The fixed core of a drone's lift motor holds the stator and both bearings. Heights are in mm above its mounting face.
- Below: four M4 x 14 screws on a 38 circle enter by 7.5. A pilot, 27.9 across, rises 1.5 into the part and centres it.
- Bearings 15 x 28 x 7: the lower at 4 to 11, the upper at 21 to 28. The lower outer ring is bonded and takes the thrust. The upper one slides on a wave washer below it, 27.6 x 23 and 1.4 high in use.
- Stator: 33 bore, 10 high, standing at height 10 and bonded on. Its windings hang lower, outside a 59 circle.
- The turning bell's roof is at 29.
- Loads: 110 N of upward thrust, 4 N m of torque. The flange of the drone's leg is clamped under the part by the same four screws, so their threads also take the leg's loads: 380 N upward in a landing, and 25 N m when the wheel is pushed sideways.
- Outdoor air flows through the motor. 480 a year.

Bearings, stator and pilot must share one axis, which makes this a turned part. 6061-T6 is light and leads the stator's heat down to the mounting face.

Both seats are 28.03 mm. That leaves room to bond the lower ring and lets the upper one slide. Between them stands a land of 24.5 mm bore. The thrust lifts the lower ring against the land's underside, so the bond doesn't carry it. The upper seat is 1.4 mm deeper than the bearing's place, for the wave washer. The lower seat runs on down to the mounting face, where the pilot enters it.

Outside, a neck of 32.96 mm fits the stator's bore and ends at 28, 1 mm under the bell. The stator rests on the foot, which is 10 mm high. The foot is turned to 47 mm and then milled to 35 mm across flats; the four M4 threads lie in its corners, with 3 mm of metal to the bearing seat.

CAD program (CadQuery, mm):

```python
"""Motor base. Its mounting face lies at z = 4."""

import math
import cadquery as cq

BASE_Z = 4
MOTOR_CIRCLE = 38
BEARING_D = 28
BEARING_W = 7
BEARING_ZS = (8, 25)
BEARING_SEAT = BEARING_D + 0.03
WAVE_H = 1.4
LAND_BORE = 24.5
BASE_D = 47
BASE_FLATS = 35
BASE_TOP = BEARING_ZS[1] + BEARING_W
STATOR_BORE = 33
STATOR_Z = 14
BASE_OUTSIDE = [(BASE_D, BASE_Z, 0.4), (BASE_D, STATOR_Z, 0.4), (STATOR_BORE - 0.04, STATOR_Z), (STATOR_BORE - 0.04, BASE_TOP, 0.5)]
BASE_INSIDE = [(BEARING_SEAT, BASE_TOP, 0.4), (BEARING_SEAT, BEARING_ZS[1] - WAVE_H), (LAND_BORE, BEARING_ZS[1] - WAVE_H), (LAND_BORE, BEARING_ZS[0] + BEARING_W),
               (BEARING_SEAT, BEARING_ZS[0] + BEARING_W), (BEARING_SEAT, BASE_Z, 0.4)]


def contour(points):
    """The corners (diameter, z) of a closed lathe profile, with its chamfers cut."""
    corners = []
    for before, (d, z, *edge), after in zip(points[-1:] + points, points, points[1:] + points[:1]):
        for other in (before, after) if edge else ():
            run = math.hypot((other[0] - d) / 2, other[1] - z)
            corners.append((d + (other[0] - d) * edge[0] / run, z + (other[1] - z) * edge[0] / run))
        if not edge:
            corners.append((d, z))
    return corners


base = (
    cq.Workplane("XZ")
    .polyline([(d / 2, z) for d, z in contour(BASE_OUTSIDE + BASE_INSIDE)])
    .close()
    .revolve(360, (0, 0, 0), (0, 1, 0))
    .intersect(cq.Workplane("XY").box(BASE_FLATS, BASE_FLATS, BASE_TOP, centered=(True, True, False)))
    .copyWorkplane(cq.Workplane("XY", origin=(0, 0, STATOR_Z)))
    .polarArray(MOTOR_CIRCLE / 2, 45, 360, 4)
    .hole(4, STATOR_Z - BASE_Z)
)

result = base
```
